- Drives the crank of an orbital shaker by belt and balances the mass that the crank carries round.
- Motor: 95 N mm at 3,000 rpm, with a pulley of 25 mm pitch diameter and a 3 mm round belt. The crank needs 500 rpm with a small reserve.
- Balance: table, flask holder and five full flasks, 4.1 kg in all, circle at 5 mm radius.
- Datum: crank axis, z=0 at the underside of the crank's 32 mm collar. Below it is a 13.97 mm seat, 16 mm long. The collar has M4 threads at (±11,5); the crank pin lies toward -y.
- Belt centre at z=-4.
- A bearing well and its screws fill a 48 mm circle below z=-12.8. Frame arms lie below z=-39. Free radius: 90 mm.
- Indoor use, enclosed.
- Yearly need: 1,500.

Balancing 4.1 kg at 5 mm takes about 20 kg mm opposite the pin. Grey iron puts this into the pulley itself, and sand casting forms the lopsided shape. Rim, groove and bore are then turned.

- **Ratio:** a pitch diameter of 144 mm gives 3,000 x 25 / 144 = 521 rpm .
- **Weight:** a 15 mm deep half ring, from about 30 to 69 mm radius, hangs below the web on the +y side. The other side keeps only a 5 mm rim, and three windows of about 30 mm lighten its web.
- **Middle:** the 30 mm radius hollow lets the weight turn round the bearing well, about 6 mm clear of it. 
- **Groove:** 3 mm deep, so it takes the whole belt.
- **Mounting:** the 14 mm bore centres the pulley and takes the weight's pull, 0.020 x 52.4² = 55 N at 500 rpm. Two countersunk holes match the off-centre threads, so the weight can only sit opposite the pin.

The model, in build123d:

```python
"""Weighted pulley."""

from build123d import *

M4_CLEAR = 4.5
M4_SINK = 8.96
WELL_D = 46
CAST_DRAFT = 2
SEAT_D = 14
COLLAR_SCREWS = [(-11, 5), (11, 5)]  # off centre, so that the weight fits only opposite the pin
BELT_D = 3
BIG_PITCH = 144
PULLEY_T = 8
WEIGHT_D, WEIGHT_H = 138, 15  # 20 kg mm against 4.1 kg: the table with half its rated load, as the holder with five full flasks is
BELOW = (Align.CENTER, Align.CENTER, Align.MIN)
CUT, FLIP = Mode.SUBTRACT, Rot(X=180)


def rod(diameter, low, high, at=((0, 0),), mode=Mode.ADD):
    with Locations([(x, y, low) for x, y in at]):
        Cylinder(diameter / 2, high - low, align=BELOW, mode=mode)


def bore(diameter, low, high, at=((0, 0),)):
    rod(diameter, low, high, at, CUT)


def grooved_rim(pitch):
    """A pulley's disc, whose groove takes the whole belt."""
    rod(pitch + BELT_D, -PULLEY_T, 0)
    with BuildSketch(Plane.XZ) as groove, Locations(((pitch + BELT_D) / 2, -PULLEY_T / 2)):
        SlotCenterToCenter(BELT_D, BELT_D)
    revolve(groove.sketch, Axis.Z, mode=CUT)


def pulley_hollows():
    """The pocket and windows that leave one half of the pulley heavy."""
    low = -PULLEY_T - WEIGHT_H - 3
    with BuildPart() as hollows:
        with BuildSketch(Plane.XY.offset(low)) as pocket:
            Circle(WEIGHT_D / 2 - 5)
            split(bisect_by=Plane.XZ)
            Circle(WELL_D / 2 + 7)
            fillet(pocket.vertices().filter_by_position(Axis.Y, -1, 1), 5)
        extrude(amount=-PULLEY_T - low, taper=CAST_DRAFT)
        fillet(hollows.edges().group_by(Axis.Z)[-1], 3)
        with BuildSketch(Plane.XY.offset(low)), PolarLocations(40, 3, 215, 165):
            Circle(16)
        extrude(amount=3 - low, taper=CAST_DRAFT)
    return hollows.part


with BuildPart() as pulley:
    grooved_rim(BIG_PITCH)
    rod(WEIGHT_D, -PULLEY_T - WEIGHT_H, -PULLEY_T)
    add(pulley_hollows(), mode=CUT)
    bore(SEAT_D, -PULLEY_T, 0)
    with Locations([Pos(*p, -PULLEY_T) * FLIP for p in COLLAR_SCREWS]):
        CounterSinkHole(M4_CLEAR / 2, M4_SINK / 2, PULLEY_T, 90)

result = pulley.part
```
